The driver of a walk-along truck sets direction and speed with a thumb wheel, one on each side of the steering handle's head, and both sit on one steel hexagon bar of 8 mm across flats that turns 25 degrees either way. Each wheel fills a gap 41 mm wide along the bar, between the head and the root of the grip, and the housing behind stands 45 mm from the bar's axis. It must be easy to find and push with gloves, take 100 N at its rim against the end stop, and the same part should serve both sides; 800 are needed a year.

A thumb finds an edge more easily than a smooth wheel, so three wings stand out from a 44 mm drum. One reaches 41 mm from the axis and two reach 35 mm. The long one clears the housing by 4 mm. The shape is symmetric about the long wing, so one part fits both sides.

It is moulded in PC-ABS, which is tough and needs no paint. At 800 a year the tool must stay cheap. All faces draw one way from the open side, so two plates without slides are enough.

The part is a hollow shell with walls of about 2.5 mm, which avoids sink marks. It is 40 mm long and leaves 0.5 mm at each end of the gap. A push of 100 N at the long wing makes 4.1 N m. A 10 mm long hub with a hexagon socket passes it to the bar, with about 40 MPa on the plastic if its whole length bears. But the socket narrows with its draft, from 0.28 mm wider than the bar at the hub's inner end to 0.07 mm at the wheel's closed face, so the narrow end bears first. If only half the length bears, the pressure is about 80 MPa, and PC-ABS yields at about 55 MPa; the socket needs a test, and less draft if it gives way. As drawn the wheel slides on by hand, but the moulder must keep the narrow end above 8.0 mm.

The model, in build123d:

```python
"""Travel switch."""

import math
from build123d import *

def both(half):
    """An outline that is symmetric about v = 0, from its one half."""
    return [*half, *((p[0], -p[1], *p[2:]) for p in reversed(half) if p[1])]


GRIP_ROOT = 101
SWITCH_Y = 60
SWITCH_FLATS = 8
TOP = Plane.XY


def outline(points):
    """A closed outline through (u, v), or (u, v, corner radius)."""
    with BuildSketch() as sketch:
        Polygon(*[p[:2] for p in points], align=None)
        for u, v, radius in (p for p in points if len(p) > 2):
            fillet(sketch.vertices().sort_by_distance((u, v, 0))[0], radius)
    return sketch.sketch


def frame(u0, u1, v0, v1, radius=0):
    return outline([(u, v, radius) if radius else (u, v) for u, v in ((u0, v0), (u1, v0), (u1, v1), (u0, v1))])


def hexagon(flats, at=(0, 0)):
    with BuildSketch() as sketch:
        with Locations(at):
            RegularPolygon(flats / 2, 6, major_radius=False)
    return sketch.sketch


def pad(on, sketch, depth, mode=Mode.ADD, taper=0):
    extrude(on * sketch, abs(depth), dir=on.z_dir * math.copysign(1, depth), taper=taper, mode=mode)


def cones(on, d, points, height, mode=Mode.ADD, draft=1):
    """Moulded bosses and holes, which widen away from the plane."""
    with Locations(*[Plane(on.from_local_coords(point), on.x_dir, on.z_dir * height) for point in points]):
        Cone(d / 2, d / 2 + abs(height) * math.tan(math.radians(draft)), abs(height), align=(Align.CENTER, Align.CENTER, Align.MIN), mode=mode)


def beneath(on):
    with BuildPart() as part:
        pad(on, frame(-600, 600, -600, 600), -200)
    return part.part


def wing_form(wall):
    """A thumb wheel with three wings, the same on both sides; its open face lies on z = 0."""
    length, low = GRIP_ROOT - SWITCH_Y - 1, TOP.offset(-1)
    with BuildPart() as part:
        cones(low.offset(length + 1 - wall), 44 - 2 * wall, [(0, 0)], wall - length - 1)
        for angle, r in ((0, 41), (107, 35), (253, 35)):
            pad(low, Rot(0, 0, angle) * outline(both([(r - wall, 5.5 - 0.8 * wall, 4 - wall), (10, 12 - wall)])), length + 1 - wall, taper=1)
        if wall:
            cones(TOP.offset(length - 10), 14, [(0, 0)], 10, Mode.SUBTRACT)
            pad(TOP.offset(length - 11), hexagon(SWITCH_FLATS + 0.3), 12, taper=0.6)
    return part.part


skin = wing_form(0)
room = wing_form(2.5)
beyond = beneath(TOP)

with BuildPart() as part:
    add(skin)
    add(beyond, mode=Mode.SUBTRACT)
    add(room, mode=Mode.SUBTRACT)

result = part.part
```
